Behind the turning turret of a robot arm, a steel stop slides from side to side, and hands or loose cables must not reach it from the rear. This guard stands on the flat top of the base's rear box. From the swivel axis, with x forward, the box ends at x = -312, a keeper plate begins at x = -256, and the turret's rim sweeps a radius of 229 mm. From 65 mm above the box, a tray on the turret sweeps out to 286 mm. The slide covers y = -62 to 62, and its top stands 21 mm above the box. Four M6 threads lie at x = -302 and -268, y = -62 and 118, and go right through the box's top, which is 17 mm thick at the rear pair and 11 mm at the front pair. Expect coolant mist and knocks from pallet trucks. 2,000 are needed a year.

A closed box stands up to knocks better than a bent plate, and at this volume a permanent mould pays for itself in shape: walls, roof and screw columns come out together. I choose aluminium A356, gravity die cast and painted.

The hood is 54 × 200 mm at its foot, which fills the strip between the box's rear edge and the keeper with 2 mm to spare. It rises 62 mm, well above the slide and 3 mm below the turret's tray. Walls and roof are 4 mm. The outside has 1.2 degrees of draft and the inside 1.5, so it leaves the mould.

Each screw runs down a column, 20 mm square at the roof, that merges with the walls, so the clamping force goes straight to the box and doesn't bend the roof. The threads are open to the box below, so the screws go in with thread locker, which also keeps coolant out. Sinks of 4.5 mm take most of each M6 head, so that it passes 1.5 mm under the tray. Only the joint face and the holes are machined.

The model, in CadQuery:

```python
"""Stop hood. The origin is on the swivel axis at the floor, x forward, y to the left, z up; the top of the rear box is at z = 140."""

import cadquery as cq

DRAFT = 1.2
CLEAR = {3: 3.4, 4: 4.5, 5: 5.5, 6: 6.6, 8: 9, 10: 11, 12: 13.5, 16: 18}


def rounded(width, height, r):
    return cq.Sketch().rect(width, height).vertices().fillet(r)


BOX_TOP = 140
HOOD, HOOD_H = (-312, -258, -72, 128), 62
HOOD_SCREWS = [(x, y) for x in (-302, -268) for y in (-62, 118)]
HOOD_WALL, HOOD_SINK = 4, 4.5
HOOD_CENTRE = ((HOOD[0] + HOOD[1]) / 2, (HOOD[2] + HOOD[3]) / 2)
HOOD_LENGTH, HOOD_WIDTH = HOOD[1] - HOOD[0], HOOD[3] - HOOD[2]


def stop_hood_room():
    room = (
        cq.Workplane("XY", origin=(*HOOD_CENTRE, BOX_TOP - 1.5))
        .placeSketch(rounded(HOOD_LENGTH - 2 * HOOD_WALL, HOOD_WIDTH - 2 * HOOD_WALL, 10 - HOOD_WALL))
        .extrude(HOOD_H - HOOD_WALL + 1.5, taper=1.5)
        .faces(">Z")
        .edges()
        .fillet(3)
    )
    bosses = (
        cq.Workplane("XY", origin=(0, 0, BOX_TOP + HOOD_H))
        .pushPoints(HOOD_SCREWS)
        .placeSketch(rounded(20, 20, 8))
        .extrude(-(HOOD_H + 2), taper=1.5)
    )
    return room.cut(bosses)


def stop_hood_form():
    form = (
        cq.Workplane("XY", origin=(*HOOD_CENTRE, BOX_TOP - 1.5))
        .placeSketch(rounded(HOOD_LENGTH, HOOD_WIDTH, 10))
        .extrude(HOOD_H + 1.5, taper=DRAFT)
        .faces(">Z")
        .edges()
        .fillet(3)
    )
    return form.cut(stop_hood_room())


def make_stop_hood():
    # joint face
    stock = (
        cq.Workplane("XY", origin=(*HOOD_CENTRE, BOX_TOP))
        .rect(HOOD_LENGTH + 10, HOOD_WIDTH + 10)
        .extrude(-2.5)
    )
    # screws
    return (
        stop_hood_form()
        .cut(stock)
        .faces(">Z")
        .workplane(origin=(0, 0, 0))
        .pushPoints(HOOD_SCREWS)
        .cboreHole(CLEAR[6], 11, HOOD_SINK)
    )


result = make_stop_hood()
```
